Eight wires are connected in this insulating block, which sits on a circuit board in a metal body. Datum: middle of the board's top face, in mm.

- Hold eight blades at 2.6 and 5.5 either side and 6.3 above and below the middle, turned 45°. Each is 2.8 wide, 0.4 thick, from 1.0 to 9.5 high, on a 1.4 shank. They are pressed in from the top, and their tails into the board's holes.
- Guide wires of 1.1 to 1.6 over insulation, ending 6.2 to 6.5 high. A cap with 1.15 ribs pushes them in with up to 160 N, stops at 3.8, and must fit one way only.
- Fix itself in the body's well, 14.8 x 15.9, rim at 2.6, floor 3.1 below datum. Windows 2.6 wide in its top and bottom walls end 1.6 below datum. Clamp the board, 1.6 ± 0.16. It and the contact carrier under it have end notches 2.7 wide, cut to 6.3 from the middle.
- Clear the contacts' tails, soldered 2.8 above and 3.9 below the middle and 0.6 high; the shield clip's finger, 2 wide, which leans out across the right edge 0.1 below the middle and needs all beyond 6.45; and, behind the panel lock, the body's chin, which starts 4.1 below datum, 8.5 from the middle, and stands 8.65 out from 1.5 below datum up to the rim.
- Lock the jack in a panel: sheet front 8.3 below datum, hole edge 10.5 from the middle. Under 30 N.
- V-0; 1,000,000 a year.

The panel lock has to flex, so the block is injection-moulded polycarbonate V0. Its latch hangs 11.1 mm from root to sheet and is 1.15 thick at the root. Bending it 1.0 mm strains it 1.5 x 1.15 x 1.0 / 11.1² = 1.4 % and takes about 6 N.

Two rows of towers have 1.3 slots with 2.4 mouths that lead the wires in. The blade pockets open to the top, for pressing and for the mould, and leave 0.1 at each edge for the tines to spread. Below them, holes 0.06 narrower than the shanks grip the blades.

Two spigots hold the board down. A snap arm in each carries a 0.5 barb, set 0.3 below the window's edge, so that it still catches over a board 0.16 too thick. That is play, so the barbs don't clamp the board: at 1.6 the block can lift 0.3 in the well. The blades' tails, pressed into the board, keep it on the spigots.

The ledges lie 0.2 above the rim, and the arms' tips 0.2 above the well's floor, so the spigots press down even a board of 1.44, with 0.04 to spare. With only 0.1 there, ledges and tips would land first on any board under 1.5, 0.06 early at 1.44. Snapping in strains the arms by about 3 %.

Both keyways face the latch, so a cap turned end for end won't enter.

CAD program (CadQuery, mm):

```python
"""IDC housing. The brief's datum lies at z = 16.5 here (BOARD_TOP), with x = y = 0; the latch is toward -y."""

from math import copysign, radians, tan
import cadquery as cq

DRAFT = 0.6
SLOPE = tan(radians(DRAFT))
MARK = 0.15  # depth of the arrow that shows which way the cap goes, and of the dot on a tower
NOSE_H = 16
LATCH_SPAN = 19.6
PANEL_Z = 8.2
REAR_Y = -0.8  # from the middle of the body's nose, which stands in the panel's hole beside the latch, to the block's middle, which is y = 0 here
CHIN_Z = 12.4
GROOVE_X = 6.45
WINDOW_TOP = 14.9
BOARD_T = 1.6
BOARD_Z = 14.9
END_NOTCH_Y = 6.3
BOARD_TOP = BOARD_Z + BOARD_T
TAIL_OUT = 0.6
HOUSING_W, ROW_Y, ROW_T, TOWER_TOP = 14.7, 6.3, 4.4, 26.3
FLOOR_Z, FLOOR_T, LEDGE_Y, LEDGE_Z, LEDGE_T = 19.9, 1.15, 9.7, 20.3, 1  # ledges and arms' tips stay 0.2 off the body, so that the spigots reach a board of 1.44
WIRE_X = (-5.5, -2.6, 2.6, 5.5)
SLOT_W, SLOT_Z, MOUTH_W, MOUTH_H = 1.3, 22, 2.4, 0.9
KEYWAY_W, KEYWAY_DEPTH = 1.4, 1
LATCH_W, LATCH_T, LATCH_KNEE, LATCH_LEAN, RIDGE_W, RIDGE_H = 9.6, 1.15, 6.9, 4.2, 8.2, 0.7
LATCH_TIP, LATCH_LAND = 5.6, 0.35  # the tip lies 0.7 inside the panel's hole, and leads the latch in
SPIGOT_IN, SPIGOT_OUT = 4.3, 7.9
SOLDER_ROOM = 0.4  # a chamfer keeps the spigots' feet off the solder of the contacts' tails
ARM_W, ARM_T, ARM_TIP, BARB, BARB_PLAY = 2.2, 1.1, 13.6, 0.5, 0.3  # the barbs catch 0.4 deep, and strain their arms by 3 % on the way in
ARM_RELIEF = 0.35  # behind each arm's tip, which swings back into the carrier's notch
BLADE_T = 0.4
BLADE_W = 2.8
BLADE_ANGLE = 45
SHANK_W, SHANK_TOP, TINE_ROOM = 1.4, 17.5, 0.1
GRIP = 0.06  # interference of what is pressed into a moulding
CLIP_W = 2
FINGER_Y = -0.9
BLADE_PLACES = [cq.Location((x, y, 0), (0, 0, 1), copysign(BLADE_ANGLE if x > 0 else 180 - BLADE_ANGLE, y))
                for y in (-ROW_Y, ROW_Y) for x in WIRE_X]
SHANK_X = (SHANK_W - BLADE_W) / 2
LEDGE_UNDER = LEDGE_Z - LEDGE_T
BARB_Z = WINDOW_TOP - BARB_PLAY


def mirrored(half):
    """A whole outline from its right half."""
    return [*half, *[(-x, *rest) for x, *rest in reversed(half)]]


def arrow(length):
    """An arrow about the origin that points along +x."""
    tip, neck = length / 2, length / 2 - 1.9
    return [(tip, 0), (neck, 1.2), (neck, 0.5), (-tip, 0.5), (-tip, -0.5), (neck, -0.5), (neck, -1.2)]


def latch_face(z):
    """Where the latch's outer face lies at a height: it leans out past the edge of the panel's hole."""
    return NOSE_H / 2 - LATCH_SPAN - REAR_Y + (z - PANEL_Z) * tan(radians(LATCH_LEAN))


def latch_back(z):
    """And its inner face, which stands nearly upright ahead of the body's chin."""
    return latch_face(max(z, CHIN_Z)) + LATCH_T - max(CHIN_Z - z, 0) * SLOPE


def drafted_pocket(length, width, floor):
    """A pocket of this size at the towers' top, which narrows down to its floor."""
    depth = TOWER_TOP - floor
    narrowing = 2 * depth * SLOPE
    return (
        cq.Workplane("XY", origin=(0, 0, floor))
        .rect(length - narrowing, width - narrowing)
        .workplane(offset=depth)
        .rect(length, width)
        .loft(ruled=True)
    )


def blade_pocket():
    """Open to the top, with room for the tines to spread and twist."""
    depth = TOWER_TOP - SHANK_TOP
    return drafted_pocket(BLADE_W + 2 * TINE_ROOM + 2 * depth * SLOPE, BLADE_T + TINE_ROOM + 2 * depth * SLOPE, SHANK_TOP)


floor_under, lean = FLOOR_Z - FLOOR_T, (TOWER_TOP - LEDGE_UNDER) * SLOPE
row_in, row_out, side = ROW_Y - ROW_T / 2, ROW_Y + ROW_T / 2, HOUSING_W / 2

# The section through floor, tower rows and ledges, and the two spigots that fit the body and hold the board down
half = [(SPIGOT_IN, floor_under), (SPIGOT_IN, BOARD_TOP + TAIL_OUT), (SPIGOT_IN + SOLDER_ROOM, BOARD_TOP),
        (SPIGOT_OUT, BOARD_TOP), (SPIGOT_OUT, LEDGE_UNDER), (LEDGE_Y, LEDGE_UNDER),
        (LEDGE_Y, LEDGE_Z), (row_out, LEDGE_Z), (row_out - lean, TOWER_TOP), (row_in + lean, TOWER_TOP), (row_in, FLOOR_Z)]
housing = (
    cq.Workplane("YZ")
    .polyline(mirrored(half)).close()
    .extrude(side, both=True)
    .edges("|X").edges(">Y or <Y").edges(">Z")
    .fillet(0.5)
)

# The view along the wires: four slots with pointed teeth between them
foot = SLOT_W / 2
front = (
    cq.Workplane("XZ")
    .polyline(mirrored([(side, BOARD_TOP), (side, LEDGE_UNDER), (side - lean, TOWER_TOP)])).close()
    .extrude(LEDGE_Y, both=True)
)
slot = (
    cq.Workplane("XZ")
    .moveTo(-foot, SLOT_Z + foot)
    .threePointArc((0, SLOT_Z), (foot, SLOT_Z + foot))
    .polyline(mirrored([(foot + 0.05, TOWER_TOP - MOUTH_H), (MOUTH_W / 2, TOWER_TOP)]), includeCurrent=True)
    .close()
    .extrude(LEDGE_Y, both=True)
)
housing = housing.intersect(front)
for x in WIRE_X:
    housing = housing.cut(slot.translate((x, 0, 0)))

# Pockets for the blades, and holes that grip their shanks
pocket = blade_pocket().val()
shank = (
    cq.Workplane("XY", origin=(SHANK_X, 0, BOARD_TOP))
    .box(SHANK_W - GRIP, BLADE_T, SHANK_TOP - BOARD_TOP, centered=(True, True, False))
    .val()
)
for place in BLADE_PLACES:
    housing = housing.cut(pocket.moved(place)).cut(shank.moved(place))

# A notch for the shield clip's finger
housing = housing.cut(
    cq.Workplane("XY", origin=(side, FINGER_Y - REAR_Y, FLOOR_Z))
    .box(2 * (side - GROOVE_X), CLIP_W + 0.6, 3 * FLOOR_T)
)

# Keyways, both toward the latch, so that the cap fits one way only
for y, floor in ((-row_out, LEDGE_Z), (row_in, FLOOR_Z)):
    housing = housing.cut(drafted_pocket(KEYWAY_W, 2 * KEYWAY_DEPTH + 2 * lean, floor).translate((0, y, 0)))

# A snap arm in a recess of each spigot, whose barb catches in the body's window
recess = (
    cq.Workplane("XY", origin=(0, 0, BOARD_TOP))
    .polyline(mirrored([(ARM_W / 2 + 0.2, END_NOTCH_Y - 0.1), (ARM_W / 2 + 1.4, SPIGOT_OUT)])).close()
    .extrude(LEDGE_UNDER - BOARD_TOP)
)
arm = (
    cq.Workplane("YZ", origin=(0, SPIGOT_OUT, 0))
    .polyline([(-ARM_T - 0.3, LEDGE_UNDER), (-ARM_T, LEDGE_UNDER - 0.5), (0.1 - ARM_T, BARB_Z), (ARM_RELIEF - ARM_T, ARM_TIP),
               (-0.2, ARM_TIP), (BARB, BARB_Z - 0.2), (BARB, BARB_Z), (0, BARB_Z), (0, LEDGE_UNDER)]).close()
    .extrude(ARM_W / 2, both=True)
)
housing = housing.cut(recess).cut(recess.mirror("XZ")).union(arm).union(arm.mirror("XZ"))

# Panel latch, and its ridge, which holds the panel's sheet against the body's step
tongue = (
    cq.Workplane("YZ")
    .polyline([*[(latch_face(z), z) for z in (LEDGE_Z, LATCH_KNEE)], (latch_back(LATCH_TIP) - LATCH_LAND, LATCH_TIP),
               *[(latch_back(z), z) for z in (LATCH_TIP, CHIN_Z, LEDGE_Z)]]).close()
    .extrude(LATCH_W / 2, both=True)
    .edges("|X").edges(">Z").edges("<Y")
    .fillet(0.8)
)
outline = (
    cq.Workplane("XZ")
    .polyline(mirrored([(LATCH_W / 2 - 0.15, LATCH_TIP), (LATCH_W / 2, LEDGE_UNDER), (LATCH_W / 2, LEDGE_Z)])).close()
    .extrude(-latch_face(LATCH_TIP))
    .edges("|Y").edges("<Z")
    .fillet(0.6)
)
crest = latch_face(PANEL_Z) - RIDGE_H
ridge = (
    cq.Workplane("YZ")
    .polyline([(crest + 1, PANEL_Z), (crest, PANEL_Z), (crest, PANEL_Z - 0.3), (latch_face(LATCH_KNEE), LATCH_KNEE)]).close()
    .extrude(RIDGE_W / 2, both=True)
)
housing = housing.union(tongue.intersect(outline)).union(ridge)

housing = housing.cut(cq.Workplane("XY", origin=(0, 0, FLOOR_Z)).polyline(arrow(6)).close().extrude(-MARK))
housing = housing.cut(cq.Workplane("XY", origin=(0, ROW_Y + KEYWAY_DEPTH / 2, TOWER_TOP)).circle(0.8).extrude(-MARK))

result = housing
```
